- Job: the sliding plate under a foil roll's shaft, which moves sideways to correct the web's edge.
- Datum: plate centre, on its underside; y is the direction of travel, 25 each way.
- Below: four rail runners centred on x ±88, y ±43, each 47 wide and 61.4 long, with M5 threads at ±19 and ±15 round its centre.
- Above: a bearing block, 120 wide and 150 long, with M8 threads at x ±35, y ±50.
- Fixed stops: faces at y = ±100, to be met at the ends of travel.
- Limit switches: inductive, M8, flush. They face the plate's side edge at x = 116, 6 above the datum, y = ±52, and must lose sight of it near the end of travel.
- Load: 350 N down, 307 in front of the centre.
- Yearly need: 40.

The stops fix the length: 100 - 25 on each side makes 150. At full travel the plate's end then stands at 50, just past a switch at 52. A width of 230 covers the runners and passes the switches at 1 mm. Flush switches see steel at that distance but aluminium at less than half of their range, so the plate is C45, nickel plated.

The load tips the plate: 350 × 307 = 107 N m. Over runners 86 apart, each front one gets 625 N, and about 710 with its share of the weight. From there to the block's edge is 28 mm: 20 N m on half the plate's length, 75 × 12, makes 11 MPa. Twelve millimetres is stiff enough, and puts the edge's middle level with the switches.

Sixteen clearance holes for M5 fit the runners. The four M8 screws go in from below and are countersunk, so the underside stays flat.

CAD program (FreeCAD, mm):

```python
"""Carriage."""

import FreeCAD as App
import Part
from FreeCAD import Vector


def grid(us, vs):
    return [(u, v) for v in vs for u in us]


def both(size):
    return (-size, size)


def about(centre, points):
    return [(centre[0] + u, centre[1] + v) for u, v in points]


CLEAR = {3: 3.4, 4: 4.5, 5: 5.5, 6: 6.6, 8: 9}
PLATE = 12
CARRIAGE_L = 150
CARRIAGE_W = 230
RAIL_XS = both(88)
RUNNERS = grid(RAIL_XS, both(43))
RUNNER_HOLES = grid(both(19), both(15))
RUNNER_SCREWS = [p for runner in RUNNERS for p in about(runner, RUNNER_HOLES)]
UNWIND_BLOCK_SCREWS = grid(both(35), both(50))


def holes(places, diameter, depth):
    return [Part.makeCylinder(diameter / 2, depth, Vector(x, y, 0)) for x, y in places]


def countersunk(places, thread, depth):
    size = 1.12 * thread
    cones = [Part.makeCone(size, 0, size, Vector(x, y, 0)) for x, y in places]
    return holes(places, CLEAR[thread], depth) + cones


plate = Part.makeBox(CARRIAGE_W, CARRIAGE_L, PLATE, Vector(-CARRIAGE_W / 2, -CARRIAGE_L / 2, 0))
corners = [e for e in plate.Edges if abs(e.BoundBox.ZLength - PLATE) < 0.01]
plate = plate.makeFillet(3, corners)
plate = plate.cut(holes(RUNNER_SCREWS, CLEAR[5], PLATE))
plate = plate.cut(countersunk(UNWIND_BLOCK_SCREWS, 8, PLATE))

result = plate.removeSplitter()
Part.show(result)
```
